A grinding wheel is squeezed between two flanges by a nut that pulls 8.3 kN. We need the spacer that backs the inner flange and hands this pull to the bearing.

Measured along the shaft from the outer face of the bearing's inner ring:
- The flange's back lies at 15.5 mm. It is flat out to 22 mm diameter.
- The shaft inside is at most 15.01 mm across.
- The bearing's inner ring is 21.4 mm across. Its seal, just outside that, must not be touched.
- From 0 to 5 mm the spacer turns in a fixed hole, 22 mm across at its narrowest.

It spins at up to 3,450 rpm in grinding dust. The flange must run true, since the wheel follows it. Two go in each machine: 60,000 a year.

Squareness matters most here, because any tilt of the ends shows up as wobble at the wheel. A plain tube with both ends ground parallel gives that cheaply: S235 precision tube, sawn to length, ground and blackened.

The tube is 21 mm outside with a 2.9 mm wall. Outside, it stays within the inner ring's 21.4 mm and clears the fixed hole by 0.5 mm all round. Inside, the 15.2 mm bore slides over the shaft with about 0.1 mm each side at the tightest place. The ring between them has 165 mm², so the nut's pull presses it at 8,300 / 165 = 50 MPa, far below the steel's 235 MPa yield. The length is the 15.5 mm between bearing and flange.

The part in CadQuery (millimetres):

```python
"""Flange collar. Backs the inner flange squarely, and passes the nut's pull through the bearing's inner ring to the shaft's shoulder."""

import cadquery as cq

HOUSING_L = 102
POCKET_FLOOR = 62
BEARING_W = 11
COLLAR_D, COLLAR_WALL = 21, 2.9  # between bearing and inner flange
WHEEL_W = 16
WHEEL_X = 143
BLOTTER = 0.5
FLANGE_T = 4
FLANGE_DISH = 2
BELL_X = HOUSING_L / 2
BEARING_X = BELL_X + POCKET_FLOOR - BEARING_W
FLANGE_X = WHEEL_X - WHEEL_W / 2 - BLOTTER - FLANGE_T - FLANGE_DISH
COLLAR_L = FLANGE_X - BEARING_X - BEARING_W

result = (
    cq.Workplane("XY")
    .circle(COLLAR_D / 2)
    .circle(COLLAR_D / 2 - COLLAR_WALL)
    .extrude(COLLAR_L)
)
```
